- This part closes a potted electronics box that hangs beside a car battery, for good.
- Datum: the plane of the box's mouth. The opening is 65 mm high and 72 mm wide, in PBT-GF30 walls 2 mm thick that close in by 1.5° with depth.
- A flange surrounds the mouth at the sides and bottom: 7 mm wide at each side, 0.5 mm at the bottom.
- At the top, parts of the box stand 9.6 mm out past the mouth's plane: a saddle 1 mm above the opening, and in line with each side wall a cheek that comes down to the opening's top edge.
- Inside, the circuit board's face is 9.9 mm from the mouth. The cured potting stays more than 2 mm below the mouth.
- Outside, the battery's wall is 10 mm from the mouth.
- -40 to +105 °C, splash water, no service opening. Make 200,000 a year.

The joint must seal for life without a gasket, so I weld the lid ultrasonically, and that asks for the same resin as the box: PBT-GF30 V0, injection moulded.

A lip 1.6 mm thick and 2 mm high runs all round inside the mouth and forms a shear joint with the wall. At 2 mm it stays clear of the potting. Its outside follows the wall's 1.5°. At 1.2 mm thick it would only fill the mouth, with nothing to melt. So it is 0.4 mm thicker on its outside all round, and the weld melts this away as the lid goes down. The last 0.5 mm at its tip is slimmer: it starts at the mouth's size and slopes in by 0.3 mm, which leads the lip into the mouth and centres the lid. On the way in, the lip's rounded corners pass the cheeks by 0.1 mm.

The plate is 1.5 mm thick and overlaps the flange at both sides. Its top edge is stepped, and clears the saddle and the cheeks by 0.25 mm. Over the upper part of the box it swells outwards to 5.2 mm from the mouth, with the same wall. That gives 13.6 mm between board and lid there, and leaves 4.8 mm to the battery. The bulge slopes back to the flat plate at its lower end. Everything draws in one direction, so a plain two-plate mould parted on the welding face will do.

CAD program (CadQuery, mm):

```python
"""Lid. z = 0 is the plane of the mouth, and +z runs into the box. x runs down and y across; the opening starts at x = 25.5, y = 9."""

import cadquery as cq

WALL, BOX_DRAFT = 2, 1.5
LENGTH = 93
WIDTH = 90
BOX_X0 = 23.5
BOX_X1 = 92.5
BOX_Y = 7
BOX_R = 3.2
LID_T, LID_Y, LIP_T, LIP_H, PLAY = 1.5, 5.5, 1.2, 2, 0.25
MELT, LEAD_H, LEAD_DRAFT = 0.4, 0.5, 30  # what the weld melts off the lip's outside, and the slope at its tip
BULGE_X0, BULGE_X1, BULGE_END, BULGE_Z = 26.5, 45, 56, -5.2
SADDLE_X1 = 24.5


def span(u0, u1, v0, v1, r=0):
    """A rectangle given by its edges."""
    outline = cq.Sketch().push([((u0 + u1) / 2, (v0 + v1) / 2)]).rect(u1 - u0, v1 - v0).reset()
    return outline.vertices().fillet(r).reset() if r else outline


def bulge_form(inset):
    """The lid's bulge, or the hollow inset from it."""
    x0, z = BULGE_X0 + inset, BULGE_Z + inset
    outline = span(x0, BULGE_END + 6, BOX_Y + WALL + inset, WIDTH - BOX_Y - WALL - inset, 2.2 - inset)
    form = cq.Workplane("XY").placeSketch(outline).extrude(-z, taper=BOX_DRAFT).mirror("XY")
    profile = (
        cq.Workplane("XZ")
        .polyline([(0, z), (BULGE_X1, z), (BULGE_END, inset - LID_T), (BULGE_END, 1), (0, 1)])
        .close()
        .extrude(-WIDTH)
        .edges(cq.selectors.NearestToPointSelector((BULGE_X1, WIDTH / 2, z)))
        .fillet(10)
    )
    return form.intersect(profile)


inner = BOX_Y + WALL + PLAY
tab = (
    cq.Workplane("XY")
    .placeSketch(span(SADDLE_X1 + PLAY, BULGE_X1, inner, WIDTH - inner))
    .extrude(-LID_T)
)
lid = (
    cq.Workplane("XY")
    .placeSketch(span(BOX_X0 + WALL + PLAY, LENGTH - 1.2, LID_Y, WIDTH - LID_Y, 2))
    .extrude(-LID_T)
    .union(tab)
    .faces("<Z")
    .edges()
    .filter(lambda e: e.Center().x > BOX_X0 + WALL)
    .fillet(0.9)
)
lid = lid.union(bulge_form(0)).cut(bulge_form(LID_T))

# The lip is a shear joint all round the wall, drawn as moulded: wider than the mouth, with a tip that leads it in
root, mouth, hollow = (
    span(BOX_X0 + t, BOX_X1 - t, BOX_Y + t, WIDTH - BOX_Y - t, r)
    for t, r in ((WALL - MELT, BOX_R - WALL + MELT), (WALL, BOX_R - WALL), (WALL + LIP_T, 0.5))
)
tip = cq.Workplane("XY").placeSketch(mouth).extrude(LEAD_H, taper=LEAD_DRAFT)
lip = (
    cq.Workplane("XY")
    .placeSketch(root)
    .extrude(LIP_H - LEAD_H, taper=BOX_DRAFT)
    .union(tip.translate((0, 0, LIP_H - LEAD_H)))
    .cut(cq.Workplane("XY").placeSketch(hollow).extrude(LIP_H))
)

result = lid.union(lip)
```
